This is the black front block of a server drive tray, V-0 rated, that ties the two side rails together and carries the handle and release. Measure from its rear face, the tray's centre and the bay floor. The rails are 0.76 mm thick with inner faces 50.9 each side; they run up to 17 forward into the block and take M2.5 screws from the sides, 6 forward, 18 up on the left and 6 up on the right. The handle turns 80° on an upright 3 mm pin, 45 left and 14.5 forward, that can load it with 290 N; the handle is 2.6 to 10.1 up. The release turns 10° on a like pin, 19.5 right and 9.5 forward. Two 3.6 mm light guides end 49.5 right, 13.5 and 19.5 up. A metal screen behind needs locating by two of its 3.8 mm square holes, 41.1 left and 33.7 right, both 7.8 up; its spring leaf lies over the block's top, 52 each side and about 21.6 forward, and needs room to give way. About 0.6 l/s of cooling air must pass. The bay gives 112 wide, 26.6 high and 50 deep. Make 100,000 a year.

So many openings and seats in one block call for an injection moulding, in black V-0 PC-ABS, drawn front to back with 0.5° of draft. Slides form the screw and pin holes.

The front is bowed at 380 mm radius, 27.5 forward at the middle. Four vents of 19.5 × 6 mm sit above the handle's pocket; alone they pass 0.6 l/s at about 1.4 m/s. The block is hollowed from behind, with a 2.4 mm front wall, a floor of about 1.8 mm and 1.2 mm webs. The outer rooms double as sockets for the rails, so the screws do not have to align anything.

Each pin is pressed into 2.98 mm seats above and below the piece that turns on it; the upper seat is blind. At 290 N the handle's seats see roughly 30 MPa, to be tested. A block left in the pocket stops the open handle, and a peg carries the release's spring and stops its travel.

The right side bulges to 55.2 mm to cover the light guides. Two 3.6 mm studs locate the screen.

The part in CadQuery (millimetres):

```python
"""Bezel."""

import cadquery as cq
from math import cos, radians, sin, sqrt, tan

PLAY, CUT_PLAY = 0.1, 0.3
HALF, DATUM = 101.6 / 2 + PLAY, 0.5
SHEET = 0.76
RAIL_OUT = HALF + SHEET
WEB_FRONT = -4.5
RUNNER_END = -10
FOIL = 0.3
FOIL_R = 0.3
LEAF_HALF = RAIL_OUT - FOIL_R
LEAF_BACK = 6
SCREEN_TOP = 25.2
SCREEN_X = -1.5
SCREEN_PITCH = 4.4
SCREEN_GRID = (21, 5)
SCREEN_DROP = 4.2
STUD_COLUMNS, STUD_ROW, STUD_D, STUD_L = (1, 18), 3, 3.6, 1.5  # studs of the bezel in two of the screen's holes
DRAFT, SMALL_DRAFT, WALL, WEB_T, INSIDE_R = 0.5, 1, 1.8, 1.2, 0.5
SLOPE = tan(radians(DRAFT))
BEZEL_HALF, BEZEL_H, FRONT, BOW_R, FRONT_WALL = 53.5, 25.4, -27.5, 380, 2.4
LEFT_R, RIGHT_R, EDGE_R = 5.5, 2.5, 0.6
MOUTH = FRONT - 0.5  # the front openings have their sizes here
BULGE_X, BULGE_H, BULGE_Y = 55.2, 25, -18  # covers the light pipes
VENTS, VENT_L, VENT_Z, VENT_R = [-38.5 + 21.5 * k for k in range(4)], 19.5, (17, 23), 2.5
GAP_X, GAP_TOP, GAP_BACK = (-47.5, 38), VENT_Z[0] - WEB_T, -19.5  # air gap over the lever
RECESS_DEPTH, RECESS_L = 1.2, 12  # the grille falls back at its left end
POCKET_Z = (DATUM + WALL, 10.8)  # room for lever and button
SCOOP_AT, SCOOP_R = (41, -31, 0), 12  # wall and floor give way to the thumb
FLOOR_CUT = [(23, MOUTH), (23, -27), (28.5, -26, 3), (33.5, -20.7, 2), (36.5, -20.7), (36.5, MOUTH)]
WEBS = [sum(VENTS[:2]) / 2, sum(VENTS[2:]) / 2]  # behind the outer bars of the grille
BACK_WALL, POST_TOP, SHELF_TOP, CEILING, BED_Z, CHEEK_IN = -2, 10, 13.6, 23.4, 24.5, RAIL_OUT + 2 * PLAY
PLENUM_X, PLENUM_Z, PLENUM_Y = (-39, 27), 4.5, -4  # the inner walls stop short of the screen
SCREW_X, SCREW_Y, SCREW_Z = BEZEL_HALF - PLAY / 2, -6, {"left": 18, "right": 6}  # the right one is sunk
SCREW_HEAD = 5
SHOULDER_D = 3.6
PIN_L = 12
PIN_Z = 0.6
PIN_SEAT = 2.98
PIVOT, SWING = (-45, -14.5), 80
LEVER_Z = (2.6, 10.1)
LUG_L = 10
LUG_Y = (-1.5, 3.5)
STOP_FROM, STOP_W = 7, 3  # the block that stops the open lever
BUTTON_AT = (19.5, -9.5)
BUTTON_SWING = 10
THUMB = [(5, -18), (10.5, -18.6), (15.5, -21.1)]
BUTTON_BACK = BACK_WALL - BUTTON_AT[1]
LEDGE_X = BUTTON_AT[0] + THUMB[0][0] + GAP_BACK * SLOPE  # the thumb piece rests on the edge of the ledge that holds its pin
SPRING_X = 10.5
SPRING_Z = 6.3
SPRING_SEAT = 0
PEG_D = 3.2
LENS_X = 49.5
LENS_Z = [13.5, 19.5]
LENS_D = 3.6
PIPE_H = 2.4
PIPE_Z = [11.8, 17.8]
JOG = (-6, -19)


def bow(x, back=0):
    """The y of the bowed front at x, or of a face that lies back from it."""
    return FRONT + BOW_R - sqrt((BOW_R - back) ** 2 - x * x)


def outline(corners):
    """A face from corners (x, y) or (x, y, radius)."""
    clockwise = sum(a[0] * b[1] - a[1] * b[0] for a, b in zip(corners, corners[1:] + corners[:1])) < 0
    points = [c[:2] for c in (corners[::-1] if clockwise else corners)]
    face = cq.Sketch().polygon(points + points[:1])
    for x, y, radius in [c for c in corners if len(c) == 3]:
        face = face.reset().vertices(cq.selectors.NearestToPointSelector((x, y, 0))).fillet(radius)
    return face.reset()


def oblong(x0, x1, y0, y1, *radius):
    return [(x0, y0, *radius), (x1, y0, *radius), (x1, y1, *radius), (x0, y1, *radius)]


def placed(corners, at, turn):
    c, s = cos(radians(turn)), sin(radians(turn))
    return [(at[0] + x * c - y * s, at[1] + x * s + y * c, *r) for x, y, *r in corners]


def screen_spot(column, row):
    return SCREEN_X + (column - SCREEN_GRID[0] // 2) * SCREEN_PITCH, SCREEN_DROP + row * SCREEN_PITCH


LEVER_STOP = PIVOT[1] + 2 * PLAY


def drafted(corners, start, end):
    """A prism along y that narrows from its corners (x, z) at y = start."""
    way = 1 if end < start else -1
    face = outline([(way * x, z, *r) for x, z, *r in corners])
    prism = cq.Workplane("XY").placeSketch(face).extrude(abs(end - start), taper=DRAFT)
    plane = cq.Plane(origin=(0, start, 0), xDir=(way, 0, 0), normal=(0, -way, 0))
    return cq.Workplane(obj=prism.val().moved(plane.location))


def bezel_body():
    half = BEZEL_HALF + FRONT * SLOPE
    left, right = (-half, bow(half)), (half, bow(half))
    return (
        cq.Workplane("XY")
        .moveTo(*left)
        .lineTo(-BEZEL_HALF, 0)
        .lineTo(BEZEL_HALF, 0)
        .lineTo(*right)
        .threePointArc((0, FRONT), left)
        .close()
        .extrude(BEZEL_H)
        .edges(cq.selectors.NearestToPointSelector((*left, BEZEL_H / 2)))
        .fillet(LEFT_R)
        .edges(cq.selectors.NearestToPointSelector((*right, BEZEL_H / 2)))
        .fillet(RIGHT_R)
        .intersect(drafted(oblong(-BULGE_X, BULGE_X, DATUM, BEZEL_H), 0, MOUTH))
        .edges()
        .filter(lambda e: e.Center().y < -EDGE_R and e.BoundingBox().zlen < EDGE_R)
        .fillet(EDGE_R)
        .union(drafted(oblong(HALF, BULGE_X, DATUM, BULGE_H, EDGE_R), 0, BULGE_Y))
    )


def bezel_rooms():
    """What is hollowed from behind."""
    floor, left, right = POCKET_Z[0], WEBS[0] + WEB_T / 2, WEBS[1] - WEB_T / 2
    well, slot, side = GAP_X[1] + WEB_T, HALF - 3 * PLAY, CHEEK_IN + PLAY
    inner_face = [(x, bow(x, FRONT_WALL)) for x in (WEBS[0], sum(WEBS) / 2, WEBS[1], GAP_X[1] + WALL, side)]  # flat behind each vent
    left_room = [(-CHEEK_IN, SHELF_TOP), (left - WEB_T, SHELF_TOP, INSIDE_R), (left - WEB_T, CEILING, INSIDE_R), (-CHEEK_IN, CEILING)]
    right_room = [(CHEEK_IN, floor), (CHEEK_IN, CEILING), (right + WEB_T, CEILING, INSIDE_R), (right + WEB_T, SHELF_TOP, INSIDE_R),
                  (LEDGE_X, SHELF_TOP), (LEDGE_X, POST_TOP), (well, POST_TOP), (well, floor, INSIDE_R)]
    plan = outline([(-side, 0), (-side, bow(side, FRONT_WALL), LEFT_R - WALL), *inner_face, (side, 0)])
    return (
        # Three rooms behind the grille, which follow the front wall and the scoop; the outer two are sockets for the rails' noses
        drafted(left_room, 0, MOUTH)
        .union(drafted(oblong(left, right, LEVER_Z[1] - WALL, CEILING, INSIDE_R), 0, MOUTH))
        .union(drafted(right_room, 0, MOUTH))
        .intersect(cq.Workplane("XY").placeSketch(plan).extrude(BEZEL_H))
        .cut(cq.Workplane("XY", origin=SCOOP_AT).sphere(SCOOP_R + WALL))
        # The grille's lower bar runs back as a shelf, which takes the thumb's push
        .cut(drafted(oblong(-BEZEL_HALF, GAP_X[1] + WALL, GAP_TOP, VENT_Z[0]), MOUTH, GAP_BACK))
        # The air's way down and across to the drive, and the channel of the light pipes
        .union(drafted(oblong(left, right, LEVER_Z[0], SHELF_TOP, INSIDE_R), 0, LEVER_STOP))
        .union(drafted(oblong(*PLENUM_X, PLENUM_Z, CEILING), 0, PLENUM_Y))
        .union(drafted(oblong(slot, BULGE_X - WEB_T, PIPE_Z[0] - PIPE_H, BULGE_H - WALL, INSIDE_R), 0, BULGE_Y + WEB_T))
        # Slots for the left rail's web and runner
        .union(drafted(oblong(-CHEEK_IN, -slot, LEVER_Z[1], SHELF_TOP + WALL), 0, WEB_FRONT - PLAY))
        .union(drafted(oblong(-BULGE_X, -slot, -WALL, POCKET_Z[1] - CUT_PLAY), 0, RUNNER_END - PLAY))
    )


def bezel_bed():
    """The recess in the top, into which the screen's spring leaf gives way."""
    half = LEAF_HALF + FOIL + FOIL_R + CUT_PLAY
    front = (
        cq.Workplane("XY", origin=(0, FRONT + BOW_R, 0))
        .circle(BOW_R - LEAF_BACK + 2 * CUT_PLAY)
        .extrude(2 * BEZEL_H)
    )
    return drafted(oblong(-half, half, BED_Z, 2 * BEZEL_H), 0, MOUTH).intersect(front)


def screw_place(side):
    way = -1 if side == "left" else 1
    return cq.Location((way * SCREW_X, SCREW_Y, SCREW_Z[side]), (0, way * 90, 0))


def bezel_screw_hole(side):
    """A countersunk hole through the cheek."""
    head, hole, depth = SCREW_HEAD / 2, SHOULDER_D / 2 + PLAY, SCREW_X - HALF
    bore = (
        cq.Workplane("XZ")
        .polyline([(0, -depth), (hole, -depth), (hole, hole - head), (head + PLAY, PLAY), (head + PLAY, BEZEL_H), (0, BEZEL_H)])
        .close()
        .revolve(360, (0, 0), (0, 1))
    )
    return cq.Workplane(obj=bore.val().moved(screw_place(side)))


def bezel_openings():
    """What is open from the front."""
    # Pocket for lever and button; the right web stops the lever when it is shut
    openings = drafted(oblong(-BULGE_X, GAP_X[1], *POCKET_Z), MOUTH, LEVER_STOP)
    for x0, x1 in ((-BULGE_X, WEBS[0] - WEB_T / 2), (WEBS[1] + WEB_T / 2, GAP_X[1])):
        openings = openings.union(drafted(oblong(x0, x1, *POCKET_Z), MOUTH, BACK_WALL))
    # Air gap, vents and the grille's recess
    openings = openings.union(drafted(oblong(*GAP_X, LEVER_Z[0], GAP_TOP, 2 * INSIDE_R), MOUTH, GAP_BACK))
    for x in VENTS:
        openings = openings.union(drafted(oblong(x - VENT_L / 2, x + VENT_L / 2, *VENT_Z, VENT_R), MOUTH, GAP_BACK))
    x0, x1 = GAP_X[0] + PLAY, GAP_X[0] + RECESS_L
    recess = (
        cq.Workplane("XY", origin=(0, 0, GAP_TOP - WALL))
        .polyline([(x0, bow(x0, RECESS_DEPTH)), (x0, MOUTH), (x1, MOUTH), (x1, bow(x1, -PLAY))])
        .close()
        .extrude(BEZEL_H - GAP_TOP)
    )
    # Thumb scoop and lens holes
    scoop = cq.Workplane("XY", origin=SCOOP_AT).sphere(SCOOP_R)
    floor_cut = cq.Workplane("XY").placeSketch(outline(FLOOR_CUT)).extrude(LEVER_Z[0])
    lens_holes = (
        cq.Workplane("XZ", origin=(0, JOG[1], 0))
        .pushPoints([(LENS_X, z) for z in LENS_Z])
        .circle(LENS_D / 2 + PLAY)
        .extrude(JOG[1] - MOUTH)
    )
    # A block is left, which the lug meets when the lever is open
    outer, inner = placed([(-LUG_L, LUG_Y[1]), (-STOP_FROM, LUG_Y[1])], PIVOT, -SWING)
    block = (
        cq.Workplane("XY")
        .polyline([outer, inner, (inner[0] + STOP_W, inner[1]), (inner[0] + STOP_W + PLAY, BACK_WALL), (outer[0] - PLAY, BACK_WALL)])
        .close()
        .extrude(SHELF_TOP)
    )
    # A peg is left, which carries the button's spring and stops the pressed button
    pressed = (SPRING_SEAT + (SPRING_X + PEG_D / 2) * sin(radians(BUTTON_SWING))) / cos(radians(BUTTON_SWING))
    peg = (
        cq.Workplane("XZ", origin=(0, BACK_WALL, 0))
        .moveTo(BUTTON_AT[0] + SPRING_X, SPRING_Z)
        .circle(PEG_D / 2)
        .extrude(BUTTON_BACK - pressed, taper=SMALL_DRAFT)
    )
    return openings.union(recess).union(scoop).union(floor_cut).union(lens_holes).cut(block).cut(peg)


def bezel_studs():
    holes = [screen_spot(column, STUD_ROW) for column in STUD_COLUMNS]
    return (
        cq.Workplane("ZX")
        .pushPoints([(SCREEN_TOP - y, x) for x, y in holes])
        .circle(STUD_D / 2)
        .extrude(STUD_L, taper=SMALL_DRAFT)
    )


pin_seats = cq.Workplane("XY").pushPoints([PIVOT, BUTTON_AT]).circle(PIN_SEAT / 2).extrude(PIN_Z + PIN_L)

bezel = (
    bezel_body()
    .union(bezel_studs())
    .cut(bezel_rooms())
    .cut(bezel_bed())
    .cut(bezel_openings())
    .cut(pin_seats)
)
for side in SCREW_Z:
    bezel = bezel.cut(bezel_screw_hole(side))

result = bezel
```
